- Tells a controller on which side of zero a tilting axis stands, through one inductive switch.
- Datum: tilt axis.
- Sits on the end of a 27 mm square hub that tilts ± 90°. M3 threads 9.5 mm to one side of the axis, 9.5 mm above and below it.
- A 14 mm shaft passes through.
- Switch: 8 mm square, straight above the axis, sensing face at 21 mm radius, range 1.5 mm on steel.
- A fixed plate stands 5 mm from the hub's end; nothing may rub on it.
- The signal must change at zero and at no other angle of the stroke.
- Annual need: 240, two per machine.

A small flag would mark zero but not say which way to search for it. A half disc does both: it covers the switch on one side of zero and leaves it free on the other, over the full 90° each way.

The large radius is 20 mm, which leaves 1 mm to the switch, inside its 1.5 mm range. The other half shrinks to 12 mm radius, 9 mm from the switch and far out of range. Steel gives the full sensing range, so I laser cut it from S235 and zinc plate it.

It is 4 mm thick to offer the switch a broad edge, and that leaves 1 mm to the fixed plate. No screw head may stand proud there, so both M3 holes are countersunk. They lie in the large half, where there is room for them. The 14.3 mm bore clears the shaft.

The part in FreeCAD (millimetres):

```python
"""Tilt vane."""

import FreeCAD as App
import Part
from FreeCAD import Vector

UP = Vector(0, 0, 1)
CLEAR = {3: 3.4, 4: 4.5, 5: 5.5, 6: 6.6}
TILT_VANE, TILT_VANE_SCREWS = (20, 12, 4), [(9.5, -9.5), (9.5, 9.5)]  # two radii and thickness
TILT_SHAFT_D = 14


def countersunk(x, y, top, size, depth):
    """The tool for a countersunk screw hole, down from the top."""
    head = 2.24 * size
    sink = (head - CLEAR[size]) / 2
    cone = Part.makeCone(head / 2, CLEAR[size] / 2, sink, Vector(x, y, top), -UP)
    hole = Part.makeCylinder(CLEAR[size] / 2, depth - sink, Vector(x, y, top - sink), -UP)
    return cone.fuse(hole)


def half_vane(large, small, t):
    """It covers its home switch over one half of a turn, so the switch always tells on which side of zero the axis stands."""
    half = Part.makeCylinder(large, t, Vector(0, 0, 0), UP, 180)
    half.rotate(Vector(0, 0, 0), UP, -90)
    vane = half.fuse(Part.makeCylinder(small, t)).removeSplitter()
    corners = [e for e in vane.Edges if abs(e.CenterOfMass.x) < 0.01 and e.BoundBox.ZLength > t / 2]
    return vane.makeFillet(1, corners)


large, small, t = TILT_VANE
vane = half_vane(large, small, t)
vane = vane.cut(Part.makeCylinder((TILT_SHAFT_D + 0.3) / 2, t))
for x, y in TILT_VANE_SCREWS:
    vane = vane.cut(countersunk(x, y, t, 3, t))

result = vane
Part.show(result)
```
